- A drum-shaped slider for a bead maze, for children from 18 months. Two go in each toy, so 200,000 a year are needed.
- It hangs loosely on a fixed 4.5 mm coated steel wire and must slide and spin freely.
- Bends on its route: 34 mm radius or more, to the wire's centre line.
- At assembly it is threaded once over the wire's end, round bends of 24 mm radius.
- It must not fit a cylinder 31.7 mm across.
- A small hand has to close round it: at most 45 mm across, corners included.
- A child may pull it away from the wire with 90 N.
- It is mouthed, dropped and knocked against other beads.

Beech rod is turned to a drum 35 mm across and 25 mm long. The 35 mm circle keeps it out of the 31.7 mm cylinder whichever way it is turned.

The bore runs across the round side, so it is long: 32 mm between the countersinks. On a 34 mm bend the wire needs 8.8 mm of width, and on the 24 mm bends at assembly 11.5 mm. A 13 mm bore passes both and leaves 6 mm of wood on each side. With the grain along the drum's axis, a 90 N pull that way shears that wood at roughly 90 / (2 × 6 × 32) = 0.23 MPa.

The cross bore is a second operation, drilled and countersunk from both sides in one jig. The mouths open to 16 mm along the drum's axis, which eases the wire's way in on the tight bends. Across the axis the round side falls away, and they open to only 13.4 mm. The rims are rounded to 1.5 mm for the mouth and for knocks. Sanding and clear lacquer finish it.

CAD program (FreeCAD, mm):

```python
"""Drum bead."""

import FreeCAD as App
import Part
from FreeCAD import Vector

DRUM_D, DRUM_L, DRUM_EDGE_R, DRUM_BORE = 35, 25, 1.5, 13
DRUM_MOUTH = 16

bead = Part.makeCylinder(DRUM_D / 2, DRUM_L, Vector(-DRUM_L / 2, 0, 0), Vector(1, 0, 0))
rims = [e for e in bead.Edges if isinstance(e.Curve, Part.Circle)]
bead = bead.makeFillet(DRUM_EDGE_R, rims)

bore = Part.makeCylinder(DRUM_BORE / 2, 2 * DRUM_D, Vector(0, 0, -DRUM_D))
bead = bead.cut(bore)

# 90 degree countersinks, run 1 mm past the drum so they cut cleanly
sink_h = DRUM_MOUTH / 2 + 1
for side in (1, -1):
    tip = Vector(0, 0, side * (DRUM_D / 2 - DRUM_MOUTH / 2))
    bead = bead.cut(Part.makeCone(0, sink_h, sink_h, tip, Vector(0, 0, side)))

result = bead.removeSplitter()
Part.show(result)
```
